A scrub deck of about 64 kg is lifted, and pressed down, at one pivot above its middle. Two of these lugs, one each side, connect that pivot to the deck's roof.

The roof is 3 mm stainless sheet with a bent-down flange along its front and rear edges, 494 mm apart. Taking the front flange's face and the roof's top as datum, the pivot's axis is 185 mm back and 85 mm up. It turns in a flanged plastic bush, 14 mm outside, whose flange is 1 mm thick. The block between the lugs is 70 mm wide.

Together the lugs take 0.77 kN at most, in either direction, many times a shift. The thin roof must not bend under it. Water and detergent everywhere. At two a machine we need 600 a year.

If the lug ended in a short foot, 0.77 kN would bend the 3 mm roof between its flanges. So the foot runs on as a rib, 474 mm long, to within 10 mm of each flange face, and delivers the load there.

The rib is 20 mm high and 8 mm thick. Each lug carries 385 N, of which 144 N goes to the rear flange. Beside the upright part, 269 mm from that flange, the moment is 144 × 269 = 39 N m, and on 533 mm³ that gives 73 MPa, without counting the roof's help.

In the middle the outline rises to the pivot and leaves 11 mm of metal above the 14 mm bore. 15 mm radii at the rise avoid a sharp notch where the rib is most loaded.

It is one flat piece of 304, laser-cut, so it welds to the stainless roof with matching metal. The bore is reamed in a jig, as the bush is pressed in. One shape serves both sides.

The model, in CadQuery:

```python
"""Trunnion lug. Its foot runs on as a rib, which takes the deck's load to the two flanges of the roof (HOOD below).

The left lug, drawn in its place on the machine: x points to the left from the middle of the block, y to the rear, z up.
The brief's datum, the front flange's face and the roof's top, lies at y = 515 and z = 168.
"""

import cadquery as cq

BUSH_SEAT = 14
LUG_T = 8
DECK_Y = 700
HOOD_Y = (515, 1009)
HOOD_Z = 168
TRUNNION_Z = 253
TRUNNION_HALF = 35
HOOD_RIB_HEIGHT, HOOD_RIB_SHORT = 20, 10

front, rear, top = HOOD_Y[0] + HOOD_RIB_SHORT, HOOD_Y[1] - HOOD_RIB_SHORT, HOOD_Z + HOOD_RIB_HEIGHT

lug = (
    cq.Workplane("YZ")
    .workplane(offset=TRUNNION_HALF + 1)
    .polyline([
        (front, HOOD_Z), (front, top), (DECK_Y - 40, top), (DECK_Y - 18, TRUNNION_Z + 18),
        (DECK_Y + 18, TRUNNION_Z + 18), (DECK_Y + 40, top), (rear, top), (rear, HOOD_Z),
    ])
    .close()
    .extrude(LUG_T)
)

# the lug's foot, the rib's ends, the lug's head
foot = cq.selectors.BoxSelector((0, DECK_Y - 41, top - 1), (100, DECK_Y + 41, top + 1))
lug = lug.edges("|X").edges(foot).fillet(15)
lug = lug.edges("|X").edges("<Y or >Y").edges(">Z").fillet(10)
lug = lug.edges("|X").edges(">Z").fillet(16)

lug = lug.faces(">X").workplane(origin=(0, DECK_Y, TRUNNION_Z)).hole(BUSH_SEAT)

result = lug
```
